Sand must stay out of the recess round an axle screw on a pool robot's side, and a dealer must be able to get at that screw again and again. The recess is a round well, 25 mm wide and 2.9 mm deep to a narrow ledge with a 24.6 mm opening, in a hard plastic cover that brushes along pool walls, so whatever closes it should stand no more than 1 mm proud. The screw's head, 8 mm wide, stands in the middle of the well and ends 0.8 mm below the cover's face. It sees sun, chlorine and 3 m of water; 60,000 a year.

A soft bung needs no thread, clip or tool, so I mould this cap in TPE and let it hold by its own squeeze. Its skirt is 25.5 mm wide for the 25 mm well. Halfway down, a ring stands out to 26 mm and bears hardest on the wall; it keeps the sand out. Below the ring the skirt tapers to 24.3 mm, so it starts into the well by hand.

Underneath, a hollow 20.6 mm wide leaves a skirt of about 2.5 mm, which can give as the bung goes in. The hollow is 2.3 mm deep, which leaves a top of 1.2 mm and 0.2 mm of room over the screw's head. If it were only 1.8 mm deep, the top's underside would lie 1.1 mm below the cover's face and meet the head 0.3 mm early, and the bung would stand about 0.9 mm proud. The head also stops a bung that is pushed more than 0.2 mm too far, which the ledge can't do, as the 24.3 mm foot slips through its opening.

The bung stands only 0.6 mm proud with a bevelled edge, so a pool wall has little to catch.

The mould parts at the ring, where the piece is widest.

The model, in CadQuery:

```python
"""Rear cap. A soft bung with a sealing ring round its skirt."""

import math
import cadquery as cq

DRAFT = 1.0
REAR_CAP_D, CAP_SEAT, BUNG_SQUEEZE = 25, 2.9, 0.5


def lean(height, draft=DRAFT):
    return abs(height) * math.tan(math.radians(draft))


r, ring = (REAR_CAP_D + BUNG_SQUEEZE) / 2, -CAP_SEAT / 2
hole_r = (REAR_CAP_D - 4.4) / 2

cap = (
    cq.Workplane("XZ")
    .polyline([
        (0, 0.6),
        (r - 0.6, 0.6),
        (r, 0),
        (r, ring + 0.5),
        (r + 0.25, ring),
        (r - 0.6, -CAP_SEAT),
        (hole_r, -CAP_SEAT),
        (hole_r - lean(CAP_SEAT - 0.6), -0.6),  # 0.2 of room over the axle screw's head, which stops the bung
        (0, -0.6),
    ])
    .close()
    .revolve(360, (0, 0), (0, 1))
)

result = cap
```
